- Job: rock the thread lever of a sewing head, 19 degrees each way, 2,750 times a minute. The drive sits inside an oily housing, the lever outside it.
- All positions run along the shaft from the inner end of the rear bush, toward the lever.
- Rear bush, bore 12: 0 to -10; its seat is closed at -11.8.
- Drive arm, slit clamp with bore 16: 0.2 to 14.2.
- Front bush, bore 12: 59.2 to 69.2, in a cover that is fitted after the shaft.
- Lip seal for a 12 mm shaft: 69.2 to 72.2.
- Thread lever, slit clamp with bore 12: 73.4 to 81.7.
- Outer sheet cover with a 14 mm hole: 82.2 to 84.2.
- The shaft must locate itself endways.
- Estimated loads: 4 Nm through the shaft, 210 N across it from the drive.
- 400 a year.

Between its bushes the shaft is 16 mm thick, as the drive arm asks, and outside them 12 mm. The two steps do the locating: they stand at 0.2 and 59.0, so each has 0.2 mm to its bush and no collar is needed. The housing can be closed over the shaft, because the front bush comes with the cover.

The rear end stops at -9.8, within its bush. The front end reaches 85.2, through the lever and just past the sheet cover, where it can be seen and held while the lever is set.

Rocking never builds a good oil film, so the surface must be hard: 16MnCr5, turned, case-hardened and ground. The journals are 11.96 mm, for 0.04 mm of play. Strength is no issue. Torsion in the 12 mm end is 4,000 x 16 / (π x 12³) = 12 MPa. The ends are chamfered by 0.5 mm for the bush and the seal's lip.

The part in CadQuery (millimetres):

```python
"""Lever shaft, upright: z = 0 is its rear end, at -9.8 in the brief's positions, and z runs toward the lever.

The names in _Y are places in the sewing head, counted the other way; the brief's zero is at LEVER_BUSH_Y."""

import cadquery as cq

PLAY = 0.04
END_PLAY = 0.2
FACE_Y = -20
ROCK_SHAFT = 12
ROCK_BODY = 16
FRONT_BUSH_Y = 3
LEVER_BUSH_Y = 62.2
LEVER_SHAFT_Y = 72


def turned(*corners):
    """Revolves the corners (diameter, z) about an upright axis."""
    section = cq.Workplane("XZ").polyline([(d / 2, z) for d, z in corners]).close()
    return section.revolve(360, (0, 0, 0), (0, 1, 0))


def chamfered(d, z0, z1, c=0.5):
    return [(d - 2 * c, z0), (d, z0 + c), (d, z1 - c), (d - 2 * c, z1)]


rear = LEVER_SHAFT_Y
bush = LEVER_BUSH_Y
front = FACE_Y - 3

journal, start, end, length = ROCK_SHAFT - PLAY, rear - bush + END_PLAY, rear - FRONT_BUSH_Y - END_PLAY, rear - front

result = turned(
    (0, 0),
    *chamfered(journal, 0, start)[:2],
    (journal, start),
    *chamfered(ROCK_BODY, start, end, 0.3),
    (journal, end),
    *chamfered(journal, end, length)[2:],
    (0, length),
)
```
